Part of a robot's ankle: it stands on a flat base and holds a servo by its two horns, so that the shin can pitch 60 degrees each way.

- The horns' faces are 51 mm apart. Each horn is 20 mm across, with four M2 threads on a 15 mm circle and a pilot 6.8 mm across, 1 mm proud of its face.
- The servo must go in with its horns already fitted. One horn can slide inward by 0.5 mm.
- The corners of the servo's lower end sweep a radius of 16.1 mm about the axis.
- The axis lies at most 22 mm above the base. M2 threads in the base are at 11 mm fore and aft and 20 mm to each side of the middle.
- One horn alone drives, with up to 4 N m.

Two per robot, four a year, indoors.

The pilots stand proud, so the servo can't slip between two closed ears. Each ear has a slot, 7 mm wide and open at the top, where it flares to 9 mm. The pilot drops in and centres the joint. The slot takes the place of one horn screw, and three remain.

I bend the fork from 1.5 mm 5052 as a U, 51 mm inside. The horn holes are drilled after bending, so both ears line up. The axis is 19.5 mm above the base, which leaves 18 mm to the web's upper face and 1.9 mm under the swinging corners.

The driven ear takes all the torque: 4 / (3 × 0.0075) = 178 N per screw, or 178 / (2 × 1.5) = 59 MPa on the sheet. That torque bends the ear by the same 4 N m at every height. The ears widen from 21 mm at the top to 36 mm at the web, because the web must reach past the base's screws, 11 mm fore and aft.

The part in CadQuery (millimetres):

```python
"""Ankle fork."""

import cadquery as cq


def grid(x, y):
    return [(i * x, j * y) for i in (-1, 1) for j in (-1, 1)]


SHEET = 1.5
BEND_R = 1.5
BEND_OUT = BEND_R + SHEET
M2 = 2.0
M2_5 = 2.5
M3 = 3.0
CLEAR = {M2: 2.2, M2_5: 2.7, M3: 3.4}
SERVO_H = 38
HORN_R = 7.5
HORN_H = 6
FREE_HORN_H = 7
FORK_GAP = SERVO_H + HORN_H + FREE_HORN_H
FORK_SLOT, FORK_FLARE, FORK_HALF, FORK_HOLES = 7, 1, 18, grid(11, 20)
ANKLE_FORK_H = 19.5


def channel(gap, ear, ear_holes, web_holes, slot_z):
    """A U of sheet: the web on z = 0, and two ears of one outline that face each other across y."""
    reach = 60
    outside = (
        cq.Workplane("XY")
        .box(2 * reach, gap + 2 * SHEET, reach, centered=(True, True, False))
        .edges("|X and <Z")
        .fillet(BEND_OUT)
    )
    inside = (
        cq.Workplane("XY", origin=(0, 0, SHEET))
        .box(2 * reach, gap, reach, centered=(True, True, False))
        .edges("|X and <Z")
        .fillet(BEND_R)
    )
    ear_diameter, ear_centres = ear_holes
    web_diameter, web_centres = web_holes
    screw_holes = cq.Workplane("XZ").pushPoints(ear_centres).circle(ear_diameter / 2).extrude(reach, both=True)
    slot = (
        cq.Workplane("XZ")
        .center(0, (slot_z + reach) / 2)
        .slot2D(reach - slot_z + FORK_SLOT, FORK_SLOT, 90)
        .extrude(reach, both=True)
    )
    web_cut = cq.Workplane("XY").pushPoints(web_centres).circle(web_diameter / 2).extrude(SHEET)
    return outside.cut(inside).intersect(ear).cut(screw_holes).cut(slot).cut(web_cut)


height = ANKLE_FORK_H
web_holes = (CLEAR[M2], FORK_HOLES)

top, nose, shoulder = height + 3.5, 10.5, 6

side = [
    (FORK_HALF, 0),
    (FORK_HALF, shoulder),
    (nose, top),
    (FORK_SLOT / 2 + FORK_FLARE, top),
    (FORK_SLOT / 2 - FORK_FLARE, top - 3 * FORK_FLARE),
]

# the shoulders and the nose corners are rounded
ear = (
    cq.Workplane("XZ")
    .polyline(side + [(-x, z) for x, z in reversed(side)])
    .close()
    .extrude(60, both=True)
    .edges("|Y")
    .filter(lambda e: abs(e.Center().x) > nose - 1 and e.Center().z > shoulder / 2)
    .fillet(3)
)

screws = [(-HORN_R, height), (HORN_R, height), (0, height - HORN_R)]

result = channel(FORK_GAP, ear, (CLEAR[M2], screws), web_holes, height)
```
